- Part of the 46 mm long laminated core that carries a servo motor's magnets and passes their torque to the shaft.
- Datum: shaft axis, with the shaft's keyway on +x.
- Shaft: 14.03 mm, one straight keyway 3 mm wide, its floor at radius 5.8.
- Magnets: two rows of eight, one row on each half of the length. Each spans 39° on an inner radius of 11.5 mm and is 1.2 mm thick at its edges.
- One row must stand 7.5° round from the other, to cancel cogging.
- The magnets are bonded on and need locating while the adhesive cures.
- Torque 3.82 N m peak at 3,000 r/min; rotor up to about 105 °C.
- Quantity: 460,000 a year.

The two magnet rows differ by 7.5° while the keyway is straight, which seems to need two sheets. One does it: I set the key tab 3.75° off the middle of a pole and turn half the stack over, so the halves stand 3.75° either way. One progressive die then makes all 460,000, from 0.5 mm M400-50A.

The outside is 23 mm, the magnets' inner diameter. Eight 39° magnets leave 6° gaps, 1.2 mm wide at that radius. A rib 1 mm wide in each gap locates them with 0.1 mm a side, and at 0.6 mm high it stays below the magnets' 1.2 mm edges.

The bore is 14.1 mm, which slides over the 14.03 mm seat and leaves a film for adhesive. The tab is 2.9 mm wide and reaches in to radius 6.05, clear of the keyway's floor. It sets the angle and backs up the bond.

CAD program (FreeCAD, mm):

```python
"""Rotor lamination. The key tab stands half the skew off a pole: the second half of the stack is turned over."""

import FreeCAD as App
import Part
from FreeCAD import Vector

SHEET = 0.5
POLES = 8
SKEW = 7.5
CORE_D = 23
CORE_BORE = 14.1
SPACER_W, SPACER_H = 1, 0.6
TAB_W = 2.9
TAB_H = 1

Z = Vector(0, 0, 1)

core = Part.makeCylinder(CORE_D / 2, SHEET)
spacer = Part.makeBox(2 * SPACER_H, SPACER_W, SHEET, Vector(CORE_D / 2 - SPACER_H, -SPACER_W / 2, 0))
spacers = [spacer.rotated(Vector(), Z, i * 360 / POLES) for i in range(POLES)]
lamination = core.multiFuse(spacers).rotated(Vector(), Z, (SKEW + 360 / POLES) / 2)

lamination = lamination.cut(Part.makeCylinder(CORE_BORE / 2, SHEET))
tab = Part.makeBox(2 * TAB_H, TAB_W, SHEET, Vector(CORE_BORE / 2 - TAB_H, -TAB_W / 2, 0))
lamination = lamination.fuse(tab).removeSplitter()

result = lamination
Part.show(result)
```
